- Carries the small buffer battery in the nose of an unmanned aircraft.
- The battery is 65 long, 130 wide and 60 high, and weighs 1 kg. Its middle lies 38 ahead of the rear frame's front face.
- A webbing strap, 25 wide, passes round battery and floor together and must pull straight down the battery's sides.
- Two cross frames hold the floor. Their facing sides are 174 apart and each is 6 thick. Each has one slot for the floor, 40.2 wide and 6.2 high, on the centreline.
- Load: 3.8 g in flight and 3 g on landing, so about 37 N.
- Quantity: 40 a year.

With 37 N on a span of 174 mm, strength hardly matters. What counts is that the strap holds and the floor locates itself. Laser-cut plywood, 6 mm thick, fills the frames' slots and glues to them without brackets.

The floor is 130 mm wide, the same as the battery. A wider one would hold the strap away from the battery's sides and leave it loose.

The panel is 173.8 long, which leaves 0.1 for glue at each frame. One tab at each end, 40 wide, reaches through the frame's thickness and sets height and side position during bonding. The rest is a plain rectangle without holes, since the strap goes round it.

The part in OpenSCAD (millimetres):

```openscad
// Nose floor.
//
// x runs forward in the aircraft's own measure, in which the rear frame's front face lies at x = 1026; y = 0 is the centreline, and z = 0 the floor's middle plane.

$fn = 96;

FIT = 0.1;  // glue line in a slot or round a tube
PLY = 6;
NOSE = [1020, PLY];  // frame's rear face, thickness
TIP = [1200, PLY];
TAB = 40;
WIDTH = 130;

// A panel between two frames, in the aircraft's x and y, with tabs into both.
module floor_face(rear, front, width, rear_tabs = [0], front_tabs = [0]) {
    x0 = rear[0] + rear[1] + FIT;
    x1 = front[0] - FIT;

    translate([x0, -width / 2])
        square([x1 - x0, width]);
    for (y = rear_tabs)
        translate([x0, y])
            square([2 * PLY, TAB], center = true);
    for (y = front_tabs)
        translate([x1, y])
            square([2 * PLY, TAB], center = true);
}

linear_extrude(height = PLY, center = true)
    floor_face(NOSE, TIP, WIDTH);
```
